Backbone of a 14 kg cleanroom wafer robot: it hangs from the tool and carries the lift.
- Datum (mm): x from axis of turn, y behind mounting face, z above lowest bolts.
- Tool: M5 bolts, x −32.5/16, z 0/22/61.5/83.5; 3 mm dowels, x 7.5, z 11.5/50.
- Two parallel 15 mm rails: x ±22, z 90–388, feet at y 10.5, M3 every 40.
- Behind, at y 12: bottom deck (M4, x ±60/±84, z 118; dowels x ±72); lift stop (M4, x ±6.5, z 75); cylinder bracket (M4, x −84.5/−68.5, z 177); idler bracket (M4, x 78, z 365/381, adjustable ±2); sensors (M3, x 43/62, z 225.75/378).
- Top deck, z 390: M4, x 0/±68; dowels x ±33.
- Covers, 2 mm in front: M4, x ±33, z 136.5/338.5.
- Front access to belt (x 68) and cylinder rod (x −76.5).
- Home sensor in sight from the front, through the cover's 14 × 7 hole at x 52, z 387.
- Hose clip (M3, x −53.5, z 129) and cable tie mounts (M3, x 78, z 203/337) behind; bonding strip's screw (M3) in the left edge, y 6, z 30.
- Load: 137 N at y 106.5, plus 2.8 N m.
- 100 yearly.

The plate must hold two rails true and carry the whole robot from eight bolts. It is milled from 6061-T6 aluminium, 12 mm thick, and anodised. The joint faces and screw seats toward the deck and the bonding strip are masked, so that static can drain.

The load gives 137 × 0.1065 + 2.8 = 17.4 N m. At the top bolts 68 − 2 × 5 = 58 mm of width is left, so the stress is 17,400 / (58 × 12² / 6) = 12.5 MPa.

The rail seat is 1.5 mm deep. The left rail lies against its wall; the right one has 3 mm free and is set parallel to the first. Seat, wall and rail holes are cut in one set-up so that they agree.

The deck's screw heads are sunk 4.5 mm, because a 4 mm head would foul the cover 2 mm away. One deck dowel enters a hole and the other a slot, which takes up pitch error. Slots for the idler bracket give ±2 mm to tension the belt. Two 34 × 90 mm windows open the way to belt and rod.

CAD program (CadQuery, mm):

```python
"""Mounting plate.

The solid's z = 0 is its lower edge, 18 below the lowest bolts; x and y are as in the brief.
The places named below count from the axis of turn (y) and from 21 under that edge (z); PLATE_AT is the solid's origin there.
"""

import math
import cadquery as cq

UP = cq.Vector(0, 0, 1)
RIGHT = cq.Vector(1, 0, 0)
BACK, FRONT = cq.Vector(0, 1, 0), cq.Vector(0, -1, 0)
BOTH = (-1, 1)
PITCH = {2: 0.4, 3: 0.5, 4: 0.7, 5: 0.8, 8: 1.25}
CLEARANCE = {2: 2.4, 3: 3.4, 4: 4.5, 5: 5.5}
COUNTERBORE = {3: 6.5, 4: 8}
CAP_SUNK = {3: 3, 4: 4.5}
PIN_PRESS = 0.02
PIN_PLAY = 0.03
PIN_SLOT = 1.5


class Guide:
    """A miniature profile rail."""

    def __init__(self, rail_w, rail_h, rail_l, pitch, holes):
        self.rail_w = rail_w
        self.rail_h = rail_h
        self.rail_l = rail_l
        self.pitch = pitch
        self.holes = holes


LIFT_GUIDE = Guide(15, 10, 298, 40, 8)  # size 15
RAIL_SUNK = 4.5
CHUCK_LIFT, SET_DOWN = 20, 3  # how high the lift stands when it has set a wafer down on the tool's chuck, and how far it came down to do so
COVER_H = 285
COVER_Z = 150
COVER_D = 220
SHEET = 1.5
DIMPLE_H = 2
COVER_SCREW_X, COVER_SCREW_Z = 33, (175.5, 377.5)
SIGHT_X = 52
SIGHT_W = 14
SIGHT_H = 7
PLATE_Z, FOOT_W, NECK_W, NECK_Z = 21, 68, 82, 126
MOUNT_X, MOUNT_Z, MOUNT_THREAD = (-32.5, 16), (39, 61, 100.5, 122.5), 5
DOWEL_X, DOWEL_Z, DOWEL_D = 7.5, (50.5, 89), 3
PLATE_T, PLATE_W, WING_Z, RAIL_SEAT = 12, 184, 151, 1.5
WINDOW_X, WINDOW_Z, WINDOW_W, WINDOW_H = 63, 321, 34, 90  # hand holes to belt and cylinder
DECK_Z = 153
DECK_T = 8
TOP_T = 6
DECK_SPAN = 144
DECK_PAIR = 24
TOP_PITCH = 68
WINDOW_R = 8
PLATE_CORNER = 2.2  # the plate's inside corners
PLATE_Y = -COVER_D / 2 + SHEET + DIMPLE_H
PLATE_BACK = PLATE_Y + PLATE_T
TOP_Z = COVER_Z + COVER_H - TOP_T
PLATE_AT = cq.Vector(0, PLATE_Y, PLATE_Z)
BOND_Z = 69
BOND_STRIP, BOND_CLAMP = (1.5, -5, 25), (3, -11.5, 11.5)  # thick, and from and to about the screw
THUMB_L = 10
BOND_AT = cq.Vector(-NECK_W / 2, PLATE_Y + PLATE_T / 2, BOND_Z)
RAIL_X = 22
RAIL_Z = 129
CARRIAGE_Z = 129
YOKE_Z = 244
BUMPER_H = 5
STOP_H = 16
STOP_L = 27
STOP_SUNK = 18
STOP_SPAN = 13
STOP_SCREW_H = 6
FLAG_X = 52
FLAG_T = 1
FLAG_GAP = 1.5
HOME_Z, SENSOR_HOLES, SENSOR_FOOT = 417, 19, 3.2
SENSOR_Z = (HOME_Z, YOKE_Z + CHUCK_LIFT + (SET_DOWN - FLAG_GAP) / 2)  # home sensor, and down sensor, which the carriage's flag covers at both ends of the set-down
RAIL_Y = PLATE_BACK - RAIL_SEAT
STOP_AT = cq.Vector(0, PLATE_BACK, CARRIAGE_Z - BUMPER_H - STOP_H)
DRIVE_X = 78
IDLER_Z = 412
IDLER_SPAN = 16
TENSION = 2
IDLER_BRACKET_AT = cq.Vector(DRIVE_X, PLATE_BACK, IDLER_Z)
CYLINDER_AT = cq.Vector(-76.5, -53, 0)
NOSE_Z = 224
SHELF_DROP = 16
SHELF_SPAN = 16
HOSE_X = -44.5
HOSE_CLIP_Z = 168
CLIP_REACH = 9
CLIP_T = 1
TIE_X = 78
TIE_Z = (376, 242)
TIE_FOOT = 1.5


def pair(centre, way, span):
    return [cq.Vector(centre) + way * (side * span / 2) for side in BOTH]


def square(centre, way, span, other, other_span):
    return [p for c in pair(centre, way, span) for p in pair(c, other, other_span)]


def recessed(thick, sunk):
    """Grip and counterbore of a screw whose head is sunk in a piece."""
    return thick - sunk, sunk


def rail_holes(guide):
    return [(k - (guide.holes - 1) / 2) * guide.pitch for k in range(guide.holes)]


class Screws:
    """Like screws. mouths: where they enter the tapped piece; way: toward the heads;
    grip: from the mouth to the head's seat; sunk: depth of the counterbore."""

    def __init__(self, m, length, mouths, way, grip, sunk=0):
        self.m = m
        self.length = length
        self.mouths = mouths
        self.way = way
        self.grip = grip
        self.sunk = sunk


class Dowels:
    """Like pins. mouths: where they leave the piece that they are pressed into; way: toward the piece that they locate."""

    def __init__(self, d, length, mouths, way, proud):
        self.d = d
        self.length = length
        self.mouths = mouths
        self.way = way
        self.proud = proud


COVER_SCREWS = Screws(4, 8, [(s * COVER_SCREW_X, PLATE_Y, z) for s in BOTH for z in COVER_SCREW_Z], FRONT, SHEET)
RAIL_SCREWS = Screws(3, 10, [(s * RAIL_X, RAIL_Y, RAIL_Z + LIFT_GUIDE.rail_l / 2 + h) for s in BOTH for h in rail_holes(LIFT_GUIDE)],
                     BACK, LIFT_GUIDE.rail_h - RAIL_SUNK)
DECK_SCREWS = Screws(4, 16, square((0, PLATE_BACK, DECK_Z + DECK_T / 2), RIGHT, DECK_SPAN, RIGHT, DECK_PAIR), FRONT, *recessed(PLATE_T, CAP_SUNK[4]))
TOP_SCREWS = Screws(4, 16, [(k * TOP_PITCH, PLATE_Y + PLATE_T / 2, TOP_Z) for k in (-1, 0, 1)], UP, TOP_T)
STOP_SCREWS = Screws(4, 16, pair(STOP_AT + UP * STOP_SCREW_H, RIGHT, STOP_SPAN), BACK, *recessed(STOP_L, STOP_SUNK))
SENSORS = [cq.Vector(FLAG_X + FLAG_T / 2, PLATE_BACK, z) for z in SENSOR_Z]
SENSOR_SCREWS = Screws(3, 8, [p for at in SENSORS for p in pair(at, RIGHT, SENSOR_HOLES)], BACK, SENSOR_FOOT)
SHELF_SCREWS = Screws(4, 16, pair((CYLINDER_AT.x, PLATE_BACK, NOSE_Z - SHELF_DROP / 2), RIGHT, SHELF_SPAN), FRONT, *recessed(PLATE_T, CAP_SUNK[4]))
PLATE_CLIP_SCREW = Screws(3, 8, [(HOSE_X - CLIP_REACH, PLATE_BACK, HOSE_CLIP_Z)], BACK, 2 * CLIP_T)
DECK_DOWELS = Dowels(4, 12, pair((0, PLATE_BACK, DECK_Z + DECK_T / 2), RIGHT, DECK_SPAN), FRONT, 4)
TOP_DOWELS = Dowels(4, 12, pair((0, PLATE_Y + PLATE_T / 2, TOP_Z), RIGHT, 2 * COVER_SCREW_X), UP, 4)
IDLER_BRACKET_SCREWS = Screws(4, 16, pair(IDLER_BRACKET_AT, UP, IDLER_SPAN), FRONT, *recessed(PLATE_T, CAP_SUNK[4]))
PLATE_TIE_SCREWS = Screws(3, 6, [(TIE_X, PLATE_BACK, z) for z in TIE_Z], BACK, TIE_FOOT)


def placed(tool, mouths, way, along=None):
    """Copies of a tool at the mouths, with its z along way and its x along along."""
    planes = [cq.Plane(cq.Vector(p) - PLATE_AT, along, way) for p in mouths]
    return cq.Compound.makeCompound([tool.val().moved(plane.location) for plane in planes])


def drill(d, depth, drill_d, drill_depth):
    """A blind hole, down from the origin, that ends in the drill's point."""
    return (
        cq.Workplane("XZ")
        .polyline([(0, 0), (d / 2, 0), (d / 2, -depth), (drill_d / 2, -depth),
                   (drill_d / 2, -drill_depth), (0, -drill_depth - 0.3 * drill_d)])
        .close()
        .revolve(360, (0, 0, 0), (0, 1, 0))
    )


def thread(m, reach):
    """A blind tapped hole for a screw that goes in by reach."""
    depth = math.ceil(2 * (reach + 1.5 * PITCH[m])) / 2
    return drill(m, depth, m - PITCH[m], depth + 2 * PITCH[m])


def tapped(screws):
    return placed(thread(screws.m, screws.length - screws.grip), screws.mouths, screws.way)


def cleared(screws):
    """Clearance holes with their counterbores."""
    hole = (
        cq.Workplane()
        .circle(CLEARANCE[screws.m] / 2).extrude(screws.grip)
        .faces(">Z").workplane()
        .circle(COUNTERBORE[screws.m] / 2).extrude(screws.sunk)
    )
    return placed(hole, screws.mouths, screws.way)


def slotted(screws, along):
    """Counterbored slots in which a belt is tensioned."""
    width, head = CLEARANCE[screws.m], COUNTERBORE[screws.m]
    slot = (
        cq.Workplane()
        .slot2D(2 * TENSION + width, width).extrude(screws.grip)
        .faces(">Z").workplane()
        .slot2D(2 * TENSION + head, head).extrude(screws.sunk)
    )
    return placed(slot, screws.mouths, screws.way, along)


def reaming_drill(d):
    return math.floor(10 * d - 0.99) / 10


def reamed(d, depth):
    """A blind reamed hole, with the drill's end below it."""
    return drill(d, depth, reaming_drill(d), depth + 1)


def pinned(dowels):
    hole = reamed(dowels.d - PIN_PRESS, dowels.length - dowels.proud + 1)
    return placed(hole, dowels.mouths, dowels.way)


def located(dowels):
    """A hole for the first dowel, and for the second a slot that takes up the error in their pitch."""
    first, second = dowels.mouths
    d, depth = dowels.d + PIN_PLAY, dowels.proud + 1
    slot = cq.Workplane().slot2D(PIN_SLOT * dowels.d + PIN_PLAY, d).extrude(depth)
    return cq.Compound.makeCompound([
        placed(reamed(d, depth), [first], dowels.way * -1),
        placed(slot, [second], dowels.way, second - first),
    ])


def rail_seat():
    """The rails' bed in the back of the plate, open at the top; its left wall is the datum"""
    return (
        cq.Workplane("XZ", origin=(0, PLATE_T, 0))
        .moveTo(-RAIL_X - LIFT_GUIDE.rail_w / 2, RAIL_Z - PLATE_Z - PLATE_CORNER)
        .rect(2 * RAIL_X + LIFT_GUIDE.rail_w + 3, LIFT_GUIDE.rail_l + 15, centered=False)
        .extrude(RAIL_SEAT)
        .edges("|Y").fillet(PLATE_CORNER)
    )


left, neck, wing, top = -NECK_W / 2, NECK_Z - PLATE_Z, WING_Z - PLATE_Z, TOP_Z - PLATE_Z
corners = [(left + FOOT_W, neck), (-left, wing), (left, wing)]
part = (
    cq.Workplane("XZ")
    .polyline([(left, 0), (left + FOOT_W, 0), (left + FOOT_W, neck), (-left, neck), (-left, wing), (PLATE_W / 2, wing),
               (PLATE_W / 2, top), (-PLATE_W / 2, top), (-PLATE_W / 2, wing), (left, wing)])
    .close()
    .extrude(-PLATE_T)
    .edges("|Y")
    .filter(lambda e: any(math.dist((e.Center().x, e.Center().z), p) < 0.01 for p in corners))
    .fillet(PLATE_CORNER)
)

windows = (
    cq.Workplane("XZ")
    .pushPoints([(s * WINDOW_X, WINDOW_Z - PLATE_Z) for s in BOTH])
    .rect(WINDOW_W, WINDOW_H)
    .extrude(-PLATE_T)
    .edges("|Y").fillet(WINDOW_R)
)
sight = (
    cq.Workplane("XZ")
    .center(SIGHT_X, top)
    .rect(SIGHT_W + 6, 2 * SIGHT_H)
    .extrude(-PLATE_T)
    .edges("|Y").fillet(3.5)
)
part = part.cut(windows).cut(sight).cut(rail_seat())

mounts = (
    cq.Workplane("XZ")
    .pushPoints([(x, z - PLATE_Z) for x in MOUNT_X for z in MOUNT_Z])
    .circle(MOUNT_THREAD / 2)
    .extrude(-PLATE_T)
)
dowel_holes = (
    cq.Workplane("XZ")
    .pushPoints([(DOWEL_X, z - PLATE_Z) for z in DOWEL_Z])
    .circle(DOWEL_D / 2)
    .extrude(-PLATE_T)
)
part = part.cut(mounts).cut(dowel_holes)

for screws in (RAIL_SCREWS, STOP_SCREWS, SENSOR_SCREWS, PLATE_CLIP_SCREW, PLATE_TIE_SCREWS, TOP_SCREWS):
    part = part.cut(tapped(screws))
cover_hole = cq.Workplane().circle(COVER_SCREWS.m / 2).extrude(-PLATE_T)
part = part.cut(placed(cover_hole, COVER_SCREWS.mouths, COVER_SCREWS.way))
part = part.cut(placed(thread(3, THUMB_L - BOND_STRIP[0] - BOND_CLAMP[0]), [BOND_AT], RIGHT * -1))
part = part.cut(cleared(DECK_SCREWS))
part = part.cut(cleared(SHELF_SCREWS))
part = part.cut(slotted(IDLER_BRACKET_SCREWS, UP))
part = part.cut(located(DECK_DOWELS))
part = part.cut(pinned(TOP_DOWELS))

result = part
```
